Each arm of a drone folds sideways on a hinge, and this is the half that stays in the hub. Stations run outward along the arm from the fold axis.

- Hub: a 34 mm bore, 53 mm deep, behind a flat face at -33 mm. The bore is open below from -59 to -39 mm, and open above from -56 mm inward but for two thin walls. An M4 bolt crosses it at -44 mm, 17.6 mm below the centre, to set the angle.
- Moving half: 26.7 mm thick, with a heel 19 mm from the axis. From 16.5 mm outward it is full round, and a flat on its side, 19.2 mm from the axis, meets the fork when folded. It turns 90° on two 6 mm pins, in bushes 8 mm outside and 6 mm long.
- A locking sleeve slides over both halves from -29 mm outward. Its bore tapers 1:20 and is 40.2 mm at +20 mm. A 40 × 1.5 mm O-ring seals it.
- A 9.4 mm wire bundle passes through; a 30 mm rubber grommet plugs the inner end.
- Load: 100 N along the fold axis, 430 mm out.
- Wet, -15 to 50 °C; 3,000 a year.

Nearly every surface is round about the arm, so the fork is turned from thick 6061-T6 tube, then slotted and bored across.

A 33.88 mm spigot, 49 mm long, is bonded in the hub with 0.06 mm of glue wherever the bore is closed. That is mainly above it near the face and below it further in, where the rotor's lift presses it. Where it enters, the load gives 100 N × 463 mm = 46 N m, or 26 MPa in a wall of 2.4 mm. A shallow notch underneath lets the cross bolt set the angle.

The outside follows the sleeve's taper, with a groove at -24 mm for the O-ring. The slot is 27 mm wide, 0.15 mm clear on each side of the moving half. Its floor lies at 19.2 mm, so the heel stops just past straight and leaves alignment to the taper. The lugs are about 7 mm thick at the axis, enough for the full length of a bush. A 29 mm bore grips the grommet and narrows to 24.5 mm just before the slot.

CAD program (FreeCAD, mm):

```python
"""Hinge fork."""

import FreeCAD as App
import Part
from FreeCAD import Vector

KEY_BOLT_X, KEY_BOLT_Z, KEY_BOLT_HOLE = -44, -17.6, 4.2  # from the fold pin, along and across the arm
SPIGOT_D, SPIGOT_END, FORK_SEAT = 34, -82, -33
BARREL_D, BARREL_END, CABLE_BORE = 40.2, 20, 24.5
TAPER = 1 / 20
FORK_GAP = 27
LUG_END = 15
LUG_R = 16
BARREL_R = BARREL_D / 2
HEEL = 19.2
BUSH_D = 8
SEAL_D = 40
SEAL_X = -24
SEAL_GROOVE = 2
TUBE_BORE = 29


def on_cone(x):
    """The fold joint's (radius, station) at x."""
    return BARREL_R + (BARREL_END - x) * TAPER / 2, x


C = 0.5
FORK_OUT = [(SPIGOT_D / 2 - 0.06 - C, SPIGOT_END), (SPIGOT_D / 2 - 0.06, SPIGOT_END + C), (SPIGOT_D / 2 - 0.06, FORK_SEAT), on_cone(FORK_SEAT), on_cone(LUG_END - 4), (BARREL_R - 1, LUG_END)]
FORK_IN = [(TUBE_BORE / 2 + C, SPIGOT_END), (TUBE_BORE / 2, SPIGOT_END + C), (TUBE_BORE / 2, -26), (CABLE_BORE / 2, -23), (CABLE_BORE / 2, LUG_END)]


def make_ring(outside, bore, length, x=0):
    base, axis = Vector(x, 0, 0), Vector(1, 0, 0)
    return Part.makeCylinder(outside / 2, length, base, axis).cut(Part.makeCylinder(bore / 2, length, base, axis))


points = [Vector(x, r, 0) for r, x in FORK_OUT + FORK_IN[::-1]]
profile = Part.Face(Part.makePolygon(points + points[:1]))
part = profile.revolve(Vector(0, 0, 0), Vector(1, 0, 0), 360)

part = part.cut(Part.makeBox(50, 50, FORK_GAP, Vector(-HEEL, -25, -FORK_GAP / 2)))

# the lugs end round about the pin
lug_ends = Part.makeBox(25, 50, 50, Vector(0, -25, -25))
lug_ends = lug_ends.cut(Part.makeCylinder(LUG_R, 50, Vector(0, 0, -25)))
part = part.cut(lug_ends)

part = part.cut(Part.makeCylinder(BUSH_D / 2, 50, Vector(0, 0, -25)))
part = part.cut(make_ring(50, SEAL_D, SEAL_GROOVE, SEAL_X - SEAL_GROOVE / 2))  # O-ring

# the key bolt lies in this notch
notch_width = KEY_BOLT_HOLE - 0.1
part = part.cut(Part.makeBox(notch_width, 40, 5, Vector(KEY_BOLT_X - notch_width / 2, -20, KEY_BOLT_Z + 2 - 5)))

result = part.removeSplitter()
Part.show(result)
```
